A battery slides out through the rear wall of a small driverless cart. This door closes the opening, flush with the 1.5 mm steel wall. Sizes count from the middle of the battery's end, seen from behind.

- Battery: 81 mm wide, 122 mm high, with a keel 3 mm wide and 6 mm high along the middle of its top. Upside down it must not pass, so the opening follows the door's outline closely.
- Two butt hinges: hinge line 46.5 mm to the right, centres 40 mm up and down. Each leaf has 3.2 mm rivets 24 mm apart, 11.3 mm from the line.
- Cam lock: 16 mm barrel with 13.5 mm flats; the cam reaches 28 mm.
- Two guide plates end 1 mm behind the wall's inner face. Their tips stand 97 mm apart, from 49 mm below the middle to 21 mm above. Pushed from outside, the door must stop on one.
- Needed: 200 a year. It is in plain view, beside a painted wall.

A flat blank of 1.5 mm steel, laser cut and powder coated, lies flush with the wall and needs no bend. The door is 92 x 123 mm. With a 1 mm gap all round, the opening passes the battery with 1.5 mm above and below.

A tongue 18 mm wide and 7 mm high closes the notch that the keel needs. There is no such notch at the bottom, so an inverted battery stops at the sill.

The guides' tips are 97 mm apart, so a plain 92 mm door would swing in between them. An ear on the lock side, 7 mm long and 20 mm high, reaches 53 mm from the middle and lands on the guide's tip after 1 mm.

The lock sits 26 mm left and 49 mm up, from where its cam reaches behind the wall. Its hole has two flats, so the barrel can't turn with the key. Four 3.4 mm holes take the rivets, two for each hinge.

The model, in build123d:

```python
"""Hatch."""

from build123d import *

SHEET = 1.5
HATCH_W, HATCH_H, HATCH_Z, HATCH_GAP = 92, 123, 121, 1
HATCH_KEY, HATCH_EAR, HATCH_EAR_Z = (18, 7), (7, 20), 90  # one tongue shuts the notch for the battery's keel, the other stops on a guide plate's tip
HINGE_X, HINGE_DZ = -(HATCH_W + HATCH_GAP) / 2, 40
HINGE_HX = 11.3
HINGE_HY = 12
RIVET_HOLE = 3.4
LOCK_AT, LOCK_D, LOCK_FLAT = (-26, 49), 16, 13.5  # cam lock, from the hatch's middle
SIDES = (1, -1)  # upper and lower hinge


def grid(dx, dy, x=0, y=0):
    """Corners of a rectangle about (x, y); a pair if one size is 0."""
    return [(x + a, y + b) for a in sorted({-dx / 2, dx / 2}) for b in sorted({-dy / 2, dy / 2})]


def hatch_shape(grow):
    """The battery hatch about its middle, seen from behind the cart."""
    with BuildSketch() as flat:
        RectangleRounded(HATCH_W + 2 * grow, HATCH_H + 2 * grow, 3 + grow)
        with Locations((0, HATCH_H / 2)):
            RectangleRounded(HATCH_KEY[0] + 2 * grow, 2 * (HATCH_KEY[1] + grow), 2 + grow)
        with Locations((-HATCH_W / 2, HATCH_EAR_Z - HATCH_Z)):
            RectangleRounded(2 * (HATCH_EAR[0] + grow), HATCH_EAR[1] + 2 * grow, 2 + grow)
    return flat.sketch


with BuildPart() as hatch:
    with BuildSketch():
        add(hatch_shape(0))
        with Locations(*[p for s in SIDES for p in grid(0, 2 * HINGE_HY, -HINGE_X - HINGE_HX, s * HINGE_DZ)]):
            Circle(RIVET_HOLE / 2, mode=Mode.SUBTRACT)
    extrude(amount=-SHEET)
    with BuildSketch(Location(LOCK_AT)):  # double D for the cam lock
        Circle(LOCK_D / 2 + 0.1)
        Rectangle(2 * LOCK_D, LOCK_FLAT + 0.2, mode=Mode.INTERSECT)
    extrude(amount=-SHEET, mode=Mode.SUBTRACT)

result = hatch.part
```
